We need the jamb for the catch side of a robot's rear door: it holds the door shut, backs its edge and gives its lock screw something to enter. Ten a year.

Datum: the rear face of a 20 mm slotted post, on its centre line, level with the magnet. Depth runs rearward. M5 screws into the post sit at heights -36 and -258. The door's inner face is at depth 46, its edge 24.5 mm to the outer side. A 2 mm steel strike on the door faces a magnet, 15 x 3, at height 0.

An M4 lock screw rises through the door's foot at depth 30.5. Its tip reaches -285 locked and -292 undone; the door's own boss ends at -293. A 3 mm stay cord must be anchored at height -88, knotted. Another bracket starts at +36.

A child may lean on the door's edge with 200 N. No sharp edges towards hands in the doorway.

Four jobs lie along one post, so I print them as one PA12 piece, 321 mm tall, rather than bracket them separately.

A 4 mm base lies on the post under the two M5 screws. From its outer side a 4 mm wall runs back and turns into a lip at depth 45.5. That leaves 0.5 mm to the door, so the magnet closes first and a leaning child then lands on the lip. The lip reaches only 9 mm past the wall: 200 N at its tip, spread over 60 mm, gives about 16 MPa where the base leaves the post.

A pillar carries the magnet in a 15.2 mm pocket, 2.5 deep, so the magnet stands 0.5 proud and meets the strike at depth 44.

At the bottom a 6 mm floor spans -285 to -291 with a 5.5 mm hole. The locked screw passes right through it; undone, its tip lies 1 mm below the floor, and the door swings free. A 5 mm hole in the wall takes the cord and stops its knot.

Left plain, the part would miss the need for no sharp edges: those towards the doorway would be square, and the lip's inner one runs the full 321 mm. So the outside edges of base, wall, lip and floor have a 1 mm radius, and the pillar's outer rim 0.5 mm.

The part in FreeCAD (millimetres):

```python
"""Catch block. The jamb: its lip lands the door's edge, its pillar holds the magnet, and its floor takes the door screw. z = 0 lies on the post, y = 0 at the magnet."""

import math

import FreeCAD as App
import Part
from FreeCAD import Vector

PACK_BACK = 288
PACK_BOTTOM = 465
DOOR_HALF = 179.5
DOOR_T = 4
HINGE_X = -155
CATCH_Z, CATCH_SCREW_Z, CATCH_TOP, CATCH_T, MAGNET_D, MAGNET_T, STRIKE_T = 770, (512, 734), 800, 4, 15, 3, 2
LANDING_Y = PACK_BACK - DOOR_T - 0.5
DOOR_SCREW_Y = 268.5
DOOR_INSERT = 8
KEEPER_GAP = 2
KEEPER_T = 6
EDGE_R, PILLAR_EDGE_R = 1, 0.5  # for hands in the doorway
STAY_Z = 682
STAY_HOLE = 14
POST = 20
DOOR_POST_Y = 228
CLEAR = {3: 3.4, 4: 4.5, 5: 5.5, 6: 6.6, 8: 9, 10: 11}


def outline(y, *corners):
    """A polygon of (x, z) corners at y; a third number rounds that square corner. The last corner stays sharp."""
    points = [Vector(c[0], y, c[1]) for c in corners]
    edges = []
    start = points[-1]
    for i, corner in enumerate(corners):
        p = points[i]
        if len(corner) > 2:
            r = corner[2]
            u = (points[i - 1] - p).normalize()
            v = (points[(i + 1) % len(points)] - p).normalize()
            a, b = p + u * r, p + v * r
            middle = p + (u + v) * (r * (1 - math.sqrt(0.5)))
            edges.append(Part.LineSegment(start, a).toShape())
            edges.append(Part.Arc(a, middle, b).toShape())
            start = b
        else:
            edges.append(Part.LineSegment(start, p).toShape())
            start = p
    return Part.Face(Part.Wire(edges))


DOOR_BOSS_TOP = PACK_BOTTOM + DOOR_T + DOOR_INSERT

face, half = DOOR_POST_Y + POST / 2, POST / 2
reach, lip, edge = PACK_BACK - DOOR_T - STRIKE_T - face, LANDING_Y - face, -DOOR_HALF - HINGE_X + 1.5
floor, keeper = DOOR_BOSS_TOP + KEEPER_GAP - CATCH_Z, DOOR_SCREW_Y - face
top = CATCH_TOP - CATCH_Z

jamb = outline(floor, (half, 0), (half, CATCH_T), (-half, CATCH_T, 2), (-half, lip), (edge, lip), (edge, lip - CATCH_T), (-half - CATCH_T, lip - CATCH_T, 2), (-half - CATCH_T, 0)).extrude(Vector(0, top - floor, 0))
plate = outline(floor, (half, 0), (half, keeper + 8, 6), (-half, keeper + 8), (-half, 0)).extrude(Vector(0, KEEPER_T, 0))
block = jamb.fuse(plate).removeSplitter()

corners = [(half, 0), (half, CATCH_T), (-half, lip), (edge, lip), (edge, lip - CATCH_T), (-half - CATCH_T, 0)]
upright = [e for x, z in corners for e in block.Edges
           if abs(e.CenterOfMass.x - x) < 0.01 and abs(e.CenterOfMass.z - z) < 0.01]
floor_rim = [e for e in block.Edges
             if abs(e.CenterOfMass.x - half) < 0.01 and abs(e.CenterOfMass.y - floor - KEEPER_T) < 0.01]
ends = [e for y in (floor, top) for e in block.Edges if abs(e.CenterOfMass.y - y) < 0.01]
block = block.makeFillet(EDGE_R, upright + floor_rim + ends)

# rooted in the base, below its rounded edge, and in the wall
r, root, z = (POST - 1) / 2, -half - CATCH_T / 2, CATCH_T / 2
pillar = Part.Face(Part.Wire([
    Part.LineSegment(Vector(root, -r, z), Vector(0, -r, z)).toShape(),
    Part.Arc(Vector(0, -r, z), Vector(r, 0, z), Vector(0, r, z)).toShape(),
    Part.LineSegment(Vector(0, r, z), Vector(root, r, z)).toShape(),
    Part.LineSegment(Vector(root, r, z), Vector(root, -r, z)).toShape(),
])).extrude(Vector(0, 0, reach - 0.5 - z))
block = block.fuse(pillar).removeSplitter()
rim = [e for e in block.Edges
       if e.CenterOfMass.distanceToPoint(Vector(-half / 2, half - 0.5, reach - 0.5)) < 0.01]
block = block.makeFillet(PILLAR_EDGE_R, rim)  # runs on round the whole rim

holes = [Part.makeCylinder((MAGNET_D + 0.2) / 2, MAGNET_T, Vector(0, 0, reach - MAGNET_T))]
holes += [Part.makeCylinder(CLEAR[5] / 2, CATCH_T, Vector(0, z - CATCH_Z, 0)) for z in CATCH_SCREW_Z]
holes.append(Part.makeCylinder(5.5 / 2, KEEPER_T, Vector(0, floor, keeper), Vector(0, 1, 0)))
holes.append(Part.makeCylinder(5 / 2, CATCH_T, Vector(-half - CATCH_T, STAY_Z - CATCH_Z, STAY_HOLE), Vector(1, 0, 0)))  # for the stay cord
for hole in holes:
    block = block.cut(hole)

result = block
Part.show(result)
```
